Design the piece that carries an encoder's code disc and a ring magnet on the tail of a servo motor's shaft, turning at up to 6000 rpm. All heights are from the face of the bearing's inner ring, which is 15 mm in the bore and 21.4 mm outside. The shaft's tail is 8.99 mm in diameter, ends at 8.3 mm and has an M3 thread in its end. A slotted spring pin to ISO 8752, 2 mm nominal, stands out of it on one side at 1.7 mm, to radius 7.2, and must set the angle; its free end springs open to as much as 2.4 mm. The glass disc, 27 x 15.2 x 1 mm, has to lie on a seat at 11.0 mm and is centred by its tracks before its cement cures. The magnet, 12 x 7 x 3 mm, starts at the same height, and its field must reach sensors above it. The piece is fitted through a fixed 22.9 mm hole. We need 40,000 a year.

The disc must stay square to the shaft, so the hub is clamped endwise against the bearing's ring by one M3 screw. Its bore ends at 8.6 mm, 0.3 mm beyond the tail, so the hub always seats on the ring and never on the shaft's end. The bore is 9.02 mm, a close slide on the tail.

Stainless 303 turns freely, does not rust beside the optics and is not magnetic; plain steel under the magnet would draw its field away from the sensors.

The body is 18 mm across. Its flange is 21 mm, which passes the 22.9 mm hole and gives the disc a bonding seat 2.9 mm wide. The disc's pilot is 15 mm, deliberately 0.2 mm loose, so that the disc can be shifted true. A 1 mm deep cup locates the magnet, whose bore leaves room for the screw's head. A slot 2.5 mm wide and 3.5 mm deep in the foot drops over the pin. A slot of 2.1 mm, cut to suit the pin's nominal size, would be up to 0.3 mm too narrow for its free end; 2.5 mm leaves at least 0.1 mm. The slot is cut on one side only, from the bore outward, because with one right across, the hub would also seat half a turn out. The metal missing on that side pulls with less than 1 N at 6000 rpm. The pin's free end reaches 2.9 mm, but the bearing's ring may be 0.12 mm under its nominal width, which makes that 3.02 mm. In a slot 3 mm deep the hub would then stand on the pin and tilt the disc; 3.5 mm leaves 0.48 mm.

CAD program (CadQuery, mm):

```python
"""Encoder hub.

z runs along the shaft from the motor's mounting face: the face of the bearing's inner ring, the brief's zero, is at z = 86.
"""

import cadquery as cq

M3_CLEAR = 3.4
LEAD_IN = 0.4
B6202 = (15, 35, 11, 21.4)
REAR_BEARING_Z = 75
TAIL_D = 9
TAIL_END = 94.3
HUB_D, HUB_FLANGE_D, HUB_PILOT_D, HUB_FLANGE_Z = 18, 21, 15, 95
HUB_SLOT_W, HUB_SLOT_DEPTH = 2.5, 3.5                   # the pin's free end is up to 2.4 wide and reaches up to 3.02
DISC_T = 1
DISC_Z = 97
COUNT_MAGNET = (12, 7, 3)


REAR_BEARING_END = REAR_BEARING_Z + B6202[2]


def hub_contour():
    """Outside, from the bearing's inner ring to the end."""
    top = DISC_Z + DISC_T
    return [(HUB_D / 2, REAR_BEARING_END), (HUB_D / 2, HUB_FLANGE_Z), (HUB_FLANGE_D / 2, HUB_FLANGE_Z), (HUB_FLANGE_D / 2, DISC_Z),
            (HUB_PILOT_D / 2, DISC_Z), (HUB_PILOT_D / 2, top - 0.3), (HUB_PILOT_D / 2 - 0.3, top)]


cup, bore, floor = COUNT_MAGNET[0] / 2 + 0.03, TAIL_D / 2 + 0.01, TAIL_END + 0.3
hub = (
    cq.Workplane("XZ")
    .polyline([*hub_contour(), (cup, DISC_Z + DISC_T), (cup, DISC_Z), (M3_CLEAR / 2, DISC_Z), (M3_CLEAR / 2, floor), (bore, floor),
               (bore, REAR_BEARING_END + LEAD_IN), (bore + LEAD_IN, REAR_BEARING_END)])
    .close()
    .revolve(360, (0, 0, 0), (0, 1, 0))
)

# on the pin's side only, toward -y, so that the hub seats one way
slot = (
    cq.Workplane("XY", origin=(0, -HUB_FLANGE_D / 4, REAR_BEARING_END))
    .rect(HUB_SLOT_W, HUB_FLANGE_D / 2)
    .extrude(HUB_SLOT_DEPTH)
)
hub = hub.cut(slot)

result = hub
```
